- Two of these cross a show figure's frame, front and rear, and carry its upper body on the legs.
- Datum: the beam's middle, on its top face, x along the beam.
- Above: 20 mm square posts centred at x = ±190. The skin lies against their outer faces, at ±200, so nothing may stand out beyond them.
- Supports: 25 mm square steel tubes centred at x = ±162.5, from below at the front and from the side at the rear.
- The front beam also takes two sloping struts on its front face at x = ±120. Their ends are 20 wide and 20.8 high, centred 12.3 below the datum.
- A thin deck plate lies on top. Under the rear beam hangs a 20 mm square cable post, at x = −48.
- Load: 500 N up or down at each post.
- All joints are permanent; the inside of the body is damp at times.
- 40 a year.

Every neighbour is steel and stays on for good, so a welded steel tube is the simplest beam. It is S235 square tube, 25 x 1.5 mm, sawn square to 400 mm and primed after welding. That length carries the posts over their full width and ends flush with them.

Strength doesn't set the section. The post stands 27.5 mm outside its support, so 500 N gives 13.8 N m, and 13,800 / 1,042 = 13 MPa. The struts do: their ends are 20.8 mm high, and a 25 mm tube has a flat of about 22 mm between its rounded corners. A 20 mm tube would leave them overhanging.

There are no holes, and both ends are alike, so the same piece serves front and rear.

CAD program (build123d, mm):

```python
"""Deck beam, drawn along z from the middle of one end. The brief's datum is at half its length, on the top face, with x along the beam."""

from build123d import *

TUBE = 25
TUBE_WALL = 1.5
RAIL_WALL = 2
POST = 20
POST_WALL = 1.5
PLATE = 4
FOOT_THICK = 5
RAIL_L = 240
DECK_Z = 310
NECK_PLATE_Z = 640
SHELF_Z = 757
ROOM_X = 200
ROOM_FRONT = -60
ROOM_BACK = 80
ROOM_DEEP = ROOM_BACK - ROOM_FRONT
TUBES = {  # side, wall, length
    "Rail": (TUBE, RAIL_WALL, RAIL_L),
    "Leg": (TUBE, TUBE_WALL, DECK_Z - 2 * TUBE - FOOT_THICK),
    "Deck beam": (TUBE, TUBE_WALL, 2 * ROOM_X),
    "Deck tie": (TUBE, TUBE_WALL, ROOM_DEEP - 2 * TUBE),
    "Post": (POST, POST_WALL, SHELF_Z - PLATE - DECK_Z),
    "Cross beam": (POST, POST_WALL, 2 * (ROOM_X - POST)),
    "Side beam": (POST, POST_WALL, ROOM_DEEP - 2 * POST),
    "Strut": (POST, POST_WALL, SHELF_Z - PLATE - NECK_PLATE_Z),
}


def square_tube(side, wall, length):
    with BuildPart() as tube:
        with BuildSketch():
            RectangleRounded(side, side, wall)
            Rectangle(side - 2 * wall, side - 2 * wall, mode=Mode.SUBTRACT)
        extrude(amount=length)
    return tube.part


result = square_tube(*TUBES['Deck beam'])
```
